Four lines cross a steel carriage plate behind a robot's foot and have to be held down there, side by side: an air hose of 10 mm, then cables of 14, 20 and 26 mm. Two holders, 370 mm apart, do this on each track, so we need 200 a year.

The strip of plate between the robot's foot and the plate's edge is 130 mm wide. The lines lie directly on the plate and run along it. It may be drilled and tapped to suit.

The lines don't move against the plate, but the carriage speeds up and brakes at 1 m/s² all day, and they must not creep or chafe. Coolant mist is about. The lines are laid first, with their ends already fitted, so they can't be threaded through anything.

Because the lines are already lying there, the holder has to come down over them: a bridge with four open arches. Each arch is as wide as its line and 0.3 mm lower than it, so screwing the bridge down pinches the line lightly and stops it creeping.

The arches have 6 mm between them, and 8.3 mm of metal stays over the largest. With a vertical M6 hole at each end, 106 mm apart, the bridge is 122 mm long and 34 mm high and fits the 130 mm strip.

It is laser-cut from 15 mm aluminium plate. One cut makes the outline and all four arches, where a mould would never pay at 200 a year. The thickness leaves 4.2 mm beside the screw holes, which are drilled on edge. Aluminium does not rust in the mist, and tumbling takes off every edge that could cut a sheath.

The model, in build123d:

```python
"""Cable cleat. Stands on y = 0, with an arch over each of the arm's lines."""

from build123d import *

CLEAT_T, CLEAT_PINCH = 15, 0.3
CABLE_CLEAT_L = 122
CABLE_CLEAT_H = 34
CABLE_CLEAT_SCREWS = (-53, 53)
CLEAT_ARCHES = {"air": -39, "arm encoders": -21, "wrist power": 2, "arm power": 31}
LANES = {"24 V": (-57, 10), "motor": (-43, 14), "encoder": (-29, 10), "earth": (-19, 6),  # the second figure is the line's diameter; the first isn't used here
         "air": (-9, 10), "arm encoders": (5, 14), "wrist power": (24, 20), "arm power": (49, 26)}
CLEAR = {4: 4.5, 5: 5.5, 6: 6.6, 8: 9, 10: 11, 12: 13.5, 16: 17.5, 20: 22}
BASE = (Align.CENTER, Align.CENTER, Align.MIN)


def holes(points, d, plane=Plane.XY, depth=None):
    with Locations(plane), Locations(*points):
        Hole(d / 2, depth)


with BuildPart() as cleat:
    with BuildSketch() as profile:
        Rectangle(CABLE_CLEAT_L, CABLE_CLEAT_H, align=BASE[1:])
        fillet(profile.vertices().group_by(Axis.Y)[-1], 2)
        for line, x in CLEAT_ARCHES.items():
            d = LANES[line][1]
            with Locations((x, -CLEAT_PINCH)):
                SlotOverall(2 * d, d, rotation=90, mode=Mode.SUBTRACT)
    extrude(amount=CLEAT_T)
    holes([(x, CLEAT_T / 2) for x in CABLE_CLEAT_SCREWS], CLEAR[6], Plane.XZ)

result = cleat.part
```
